This rod pulls on the arm of a heavy robot from inside a spring cylinder, with 17 to 32 kN over a 251 mm stroke, two million times. Measured from its rear end, it stands 16 mm deep in a Ø40.05 mm socket of the spring disc, and an M20 screw from behind reaches 40 mm into it. A rod end with an M27 x 2 thread, 37 mm deep, bears on a shoulder at 731 mm. Between them the rod runs in two PTFE-lined bushes of Ø40.08 mm and a wiper, which never comes nearer to the front shoulder than 108 mm. A polyurethane ring, Ø80 and 25 mm long, is pressed on the rod in front of the disc. If the arm overruns forward, with 210 kg at 2.7 m and up to 90° a second, this ring meets the tube that holds the bushes, and the rod has to stop the arm. The front end is pushed through the bushes at assembly, and stays out in dust and coolant mist. 300 a year.

A lined bush lasts only on a hard, smooth surface, so I start from hardened shaft steel, grind it to Ø39.92 and hard-chrome it to Ø40 f7. That leaves a little over 0.1 mm of play in the bushes.

The last 100 mm before the shoulder is Ø39.6 and painted. It has 0.24 mm a side for paint and still passes the bushes, and it ends 8 mm short of where the wiper turns back.

The front has an M27 end 34 mm long. A Ø24 undercut takes its first 5 mm, so that the thread runs out and the rod end seats on the shoulder. This is the weakest section: 32,000 N / 452 mm² = 71 MPa, falling to 38 MPa each stroke. An overrun is far worse. The payload alone, at 4.2 m/s, brings 0.5 x 210 x 4.2² = 1,850 J. Solid polyurethane gives by half its length at most, here 12.5 mm, so that is 148 kN on average and, since the ring's load rises from nothing, about twice that at the peak. With the springs' 32 kN it makes 328,000 N / 452 mm² = 726 MPa in the undercut, and 328,000 N / 245 mm² = 1,340 MPa in the M20 screw, through which the disc holds the rod back. Even a class 12.9 screw breaks at 1,220 MPa. So the undercut is proven for work, but as drawn the rod fails the stop. The ring must be at least 50 mm long, and the tube that it meets 25 mm shorter, so that they still meet at the same angle of the arm. That brings the peak down to 148 + 32 = 180 kN, or 398 MPa in the undercut and 735 MPa in the screw. The arm's own mass comes on top: before the rod is made, the peak must be worked out with it from the ring's load curve, and the screw, or the undercut with its thread and the rod end, made larger if it passes their yield point. The rear is tapped M20, 45 mm deep.

Since the rod is only ever pulled, it cannot buckle, and between its two ends Ø40 is ample.

CAD program (CadQuery, mm):

```python
"""Balancer rod, along z with its front end up. z = 0 is the axis on which the spring cylinder swings, so the rod's rear end is at z = -227."""

from math import hypot, radians, tan
import cadquery as cq

LEAD_IN = 0.5  # chamfer on shaft ends, spigots and seats, and on the cut edges that a hand meets
DRILL_CONE = 1 / tan(radians(59))  # depth of a drill's point, by its radius

J2_X, J2_Z = 350, 625
LEAN = 25
TRUNNION_X = -450
TRUNNION_Z = 644
BALANCER_Y = -112
EAR = (-250, -15)
ROD_D, ROD_THREAD, PISTON_Z = 40, (27, 34), -231
ROD_END_NECK = 92
ROD_GROUND = ROD_D - 0.08
ROD_PAINTED = (39.6, 100)
ROD_GROOVE = (24, 5)  # the thread's run-out: diameter, width

# The piston's cap screw: its head bears at seat, its thread begins at face
BOLT_D, BOLT_LENGTH, BOLT_PITCH, BOLT_DRILL = 20, 60, 2.5, 17.5
BOLT_SEAT, BOLT_FACE = PISTON_Z - 16, PISTON_Z + 4


def ear_at(lean):
    """The middle of the rod's eye, with the lower arm leaning so far forward."""
    arm = cq.Location((J2_X, 0, J2_Z), (0, 1, 0), lean)
    return (arm * cq.Location((EAR[0], BALANCER_Y, EAR[1]))).toTuple()[0]


def rod_reach(lean):
    x, _, z = ear_at(lean)
    return hypot(x - TRUNNION_X, z - TRUNNION_Z)


ROD_REACH = rod_reach(-LEAN)
ROD_SHOULDER = ROD_REACH - ROD_END_NECK
ROD_TIP = ROD_SHOULDER + ROD_THREAD[1]

ground_r, painted_r, thread_r = ROD_GROUND / 2, ROD_PAINTED[0] / 2, ROD_THREAD[0] / 2
groove_r, groove_end = ROD_GROOVE[0] / 2, ROD_SHOULDER + ROD_GROOVE[1]

# A half section (radius, z), turned about z
rod = (
    cq.Workplane("XZ")
    .polyline([
        (0, BOLT_FACE),
        (ground_r - LEAD_IN, BOLT_FACE),
        (ground_r, BOLT_FACE + LEAD_IN),
        (ground_r, ROD_SHOULDER - ROD_PAINTED[1]),
        (painted_r, ROD_SHOULDER - ROD_PAINTED[1]),
        (painted_r, ROD_SHOULDER - LEAD_IN),
        (painted_r - LEAD_IN, ROD_SHOULDER),
        (groove_r, ROD_SHOULDER),
        (groove_r, groove_end),
        (thread_r, groove_end),
        (thread_r, ROD_TIP - LEAD_IN),
        (thread_r - LEAD_IN, ROD_TIP),
        (0, ROD_TIP),
    ])
    .close()
    .revolve(360, (0, 0), (0, 1))
)

# Tapped hole for the piston's screw
thread = BOLT_LENGTH - (BOLT_FACE - BOLT_SEAT) + 2 * BOLT_PITCH
run_out = BOLT_FACE + thread
bottom = run_out + 3 * BOLT_PITCH
drill_r = BOLT_DRILL / 2
tapped = (
    cq.Workplane("XZ")
    .polyline([
        (0, BOLT_FACE),
        (BOLT_D / 2, BOLT_FACE),
        (BOLT_D / 2, run_out),
        (drill_r, run_out),
        (drill_r, bottom),
        (0, bottom + drill_r * DRILL_CONE),
    ])
    .close()
    .revolve(360, (0, 0), (0, 1))
)

result = rod.cut(tapped)
```
